- Pulls the clamping cone of a tool spindle, and leads cleaning air to it. Datum: the spindle's nose face.
- Cone: M12x1.25, 24 deep from its rear face at 74 mm. It is turned on the thread to set the knock-out, then jammed by an 8 mm lock screw in the same thread.
- Target nut: M12x1.25, 24 deep, front face at 326 mm, tightened hard.
- Between them: shaft bore 14.5 mm, disc springs with 14.2 mm bore that slide on the bar, and a guide ring of 14.03 mm at 217 to 223 mm.
- Loads: 2.8 kN pull when clamped; 4.5 kN push if the cone sticks.
- Motion: 8 mm stroke, up to 18,000 rpm.
- Yearly need: 400.

Disc springs rub along the whole middle of this bar, so I start from hardened shaft steel, already ground to 14 mm. That fits the discs and the guide ring as bought, and on the outside only the ends are cut. The length is 286 mm.

At the rear, 20 mm is turned down for the M12x1.25 thread, and the target nut tightens against the shoulder. The front end is 18 mm long. Its first 14 mm sit in the cone, where the lock screw jams against the end, and the other 4 mm keep the shoulder away while the cone is set.

A 4 mm hole is gun-drilled right through for the air. The weakest places are the thread reliefs, 10 mm across with that hole inside: 66 mm². The 4.5 kN push gives 68 MPa there, which is low for this steel.

The part in CadQuery (millimetres):

```python
"""Drawbar. z = 0 is its front end, 60 mm behind the spindle's nose face; z runs to the rear."""

import cadquery as cq

M12_FINE_D = 12
RELIEF = 3
CONE_Z = -2.5
CONE_LENGTH = 76.5
DRAWBAR_D = 14
DRAWBAR_ENDS = (18, 20)
BLOW_HOLE = 4
TARGET_Z = 326
CONE_GRIP = 14
DRAWBAR_Z = CONE_Z + CONE_LENGTH - CONE_GRIP
DRAWBAR_LENGTH = TARGET_Z + DRAWBAR_ENDS[1] - DRAWBAR_Z


def groove(d0, d1, z, width):
    return (
        cq.Workplane("XY", origin=(0, 0, z - width / 2))
        .circle(d1 / 2)
        .circle(d0 / 2)
        .extrude(width)
    )


d = DRAWBAR_D
hole = BLOW_HOLE
length = DRAWBAR_LENGTH
thread_d = M12_FINE_D
ends = DRAWBAR_ENDS

bar = cq.Workplane("XY").circle(thread_d / 2).extrude(length).edges("%CIRCLE").chamfer(1)
bar = bar.union(
    cq.Workplane("XY", origin=(0, 0, ends[0])).circle(d / 2).extrude(length - ends[1] - ends[0])
)
for z in (ends[0] - RELIEF / 2, length - ends[1] + RELIEF / 2):
    bar = bar.cut(groove(thread_d - 2, thread_d, z, RELIEF))
bar = bar.cut(cq.Workplane("XY").circle(hole / 2).extrude(length))

result = bar
```
